This foot carries the left leg of a bench robot whose load hangs well forward. Datum: the leg's middle, at bench level; x toward the machine's inside, y back, z up.

The leg is 30 mm wide and 64 deep, and its lower end stands at z 58. Two M5 tie rods come down out of it at x −5, y −7 and 14, with nuts beneath. Two 3 mm dowels locate it at x −5, y ±28.3.

Inside the foot stands an instrument frame, 35 mm high, whose side face is 14.5 mm from the datum. It has M4 threads at y −235 and 23, z 18, to which the foot can be screwed. Rubber pads, 1.5 mm thick, go underneath near both ends.

Up to 110 N come down the leg, and as much as 80 N of it can rest on the front end, 235 mm ahead. Solvent may drip on it. 500 a year.

The leg stands beside the frame and overhangs it by only 0.5 mm, so the foot is an angle: a flange 5 mm thick under the leg and an upright blade 6 mm thick along the frame. An extruded 6063 angle gives both, with a 5 mm fillet between them; drilling and one milled outline finish it.

The blade's inner face is at x 14, 0.5 mm from the frame. It runs from y −247 to 35, so both frame screws and both pads find metal. The flange is needed only under the leg and is cut off ahead of y −35.

There the blade also steps down to z 31. Bending is worst at that step: 80 N × 200 mm on a section 6 × 26.5 mm gives 23 MPa, far below what 6063-T6 bears. The underside is relieved by 3 mm between the pads, so the foot stands on its ends. Dowel holes are a press fit; the rods have 5.5 mm holes.

The part in CadQuery (millimetres):

```python
"""Left foot."""

import cadquery as cq

beam_d = 80
beam_mid = beam_d / 2
jaw_screw_ys = (33, 54)
foot_dowel_y = 28.3
leg_w = 30
tie_x = -5
foot_h, foot_t, foot_flange, foot_flange_l, foot_ys, pad_t, pad_l = 58, 6, 5, 70, (-247, 35), 1.5, 24
left_blade_x = 8
left_toe_h = 31
left_root_r = 5
CLEAR = {2.5: 2.9, 3: 3.4, 4: 4.5, 5: 5.5}
TIGHT = 0.02  # what a seat for a pressed pin or ring is reamed under its size
SIDES = (-1, 1)

foot_pad_ys, foot_hole_z = (foot_ys[0] + pad_l / 2, foot_ys[1] - pad_l / 2), 18


def foot(blade_x, root_r, top):
    """A blade with a flange under the leg; top is its upper edge from the leg to the toe."""
    front, back = foot_ys
    blade = (
        cq.Workplane("YZ", origin=(blade_x, 0, 0))
        .polyline([(back, pad_t), (back, foot_h), (-foot_flange_l / 2, foot_h), *top, (front, pad_t)])
        .close()
        .extrude(foot_t)
        .edges("|X")
        .filter(lambda e: any(abs(e.Center().y - y) < 0.01 and abs(e.Center().z - z) < 0.01 for y, z in top))
        .fillet(4.5)
    )

    relief_ys, relief_zs = (front + pad_l + 2, back - pad_l - 2), (-10, pad_t + 3)
    relief = (
        cq.Workplane("YZ", origin=(blade_x, 0, 0))
        .center(sum(relief_ys) / 2, sum(relief_zs) / 2)
        .rect(relief_ys[1] - relief_ys[0], relief_zs[1] - relief_zs[0])
        .extrude(foot_t)
        .edges("|X")
        .fillet(4.5)
    )

    flange = cq.Workplane("XY").box(
        blade_x + foot_t + leg_w / 2, back + foot_flange_l / 2, foot_flange, centered=False
    ).translate((-leg_w / 2, -foot_flange_l / 2, foot_h - foot_flange))

    root = (blade_x, (back - foot_flange_l / 2) / 2, foot_h - foot_flange)
    return (
        blade.cut(relief)
        .union(flange)
        .edges("|Y")
        .edges(cq.selectors.NearestToPointSelector(root))
        .fillet(root_r)
        .copyWorkplane(cq.Workplane("XY", origin=(tie_x, 0, foot_h)))
        .pushPoints([(0, y - beam_mid) for y in jaw_screw_ys])
        .hole(CLEAR[5], foot_flange)
        .copyWorkplane(cq.Workplane("XY", origin=(tie_x, 0, foot_h)))
        .pushPoints([(0, s * foot_dowel_y) for s in SIDES])
        .hole(3 - TIGHT, foot_flange)
        .copyWorkplane(cq.Workplane("YZ", origin=(blade_x + foot_t, 0, 0)))
        .pushPoints([(y, foot_hole_z) for y in foot_pad_ys])
        .hole(CLEAR[4], foot_t)  # for the screws into the instrument frame
    )


result = foot(left_blade_x, left_root_r, [(-foot_flange_l / 2, left_toe_h), (foot_ys[0], left_toe_h)])
```
